Design the roller that turns a robot's drive belt from the arm up towards its pulley. The belt is an 8M type, 20 mm wide, and touches the roller with its smooth back over about 96 degrees. Its tension reaches about 400 N, which makes 600 N on the roller. It runs at up to 1900 mm/s and reverses constantly. The axle is fixed. Two sealed 6202 bearings (15 x 35 x 11 mm) sit on it, with a 4 mm spacer between their inner rings. When straight, the belt's back lies 25.7 mm from the axle's centre, and the roller should press on it slightly. A fixed block stands 27 mm from that centre on the other side. Dust and oil mist are present. There are two in each robot, so 600 a year.

The belt reverses all the time, so the roller should be light: 6061, turned. A plain cylinder is enough for the belt's smooth back.

The diameter is 52 mm. That presses 0.3 mm into the straight belt, leaves 1 mm to the fixed block and gives 8.5 mm of wall round the bearings. At 1900 mm/s it turns at about 700 rpm.

The width is 26 mm, which is both bearings plus the spacer, and leaves 3 mm beside the belt at each edge. The rims have 1 mm chamfers, so a wandering belt meets no sharp corner.

The outer rings turn with the load passing round them, so they are pressed into seats bored 0.02 mm under size. A 4 mm rib with a 30 mm bore stays between the seats and sets the outer rings as far apart as the inner ones.

CAD program (CadQuery, mm):

```python
"""Idler."""

import cadquery as cq

LEAD_IN = 0.5
TIGHT = 0.02  # off the diameter of a hole that a pin or bearing is pressed into
IDLER_D = 52
IDLER_W = 26
IDLER_RIB_BORE = 30
IDLER_BEARING = (15, 35, 11, 22)

_, outside, width, _ = IDLER_BEARING
idler = (
    cq.Workplane("XY")
    .circle(IDLER_D / 2)
    .extrude(IDLER_W)
    .edges("%CIRCLE")
    .chamfer(1)
    .faces(">Z")
    .workplane()
    .cboreHole(IDLER_RIB_BORE, outside - TIGHT, width)
    .faces("<Z")
    .workplane()
    .hole(outside - TIGHT, width)
    .faces("<Z or >Z")
    .edges(cq.selectors.RadiusNthSelector(0))
    .chamfer(LEAD_IN)
)

result = idler
```
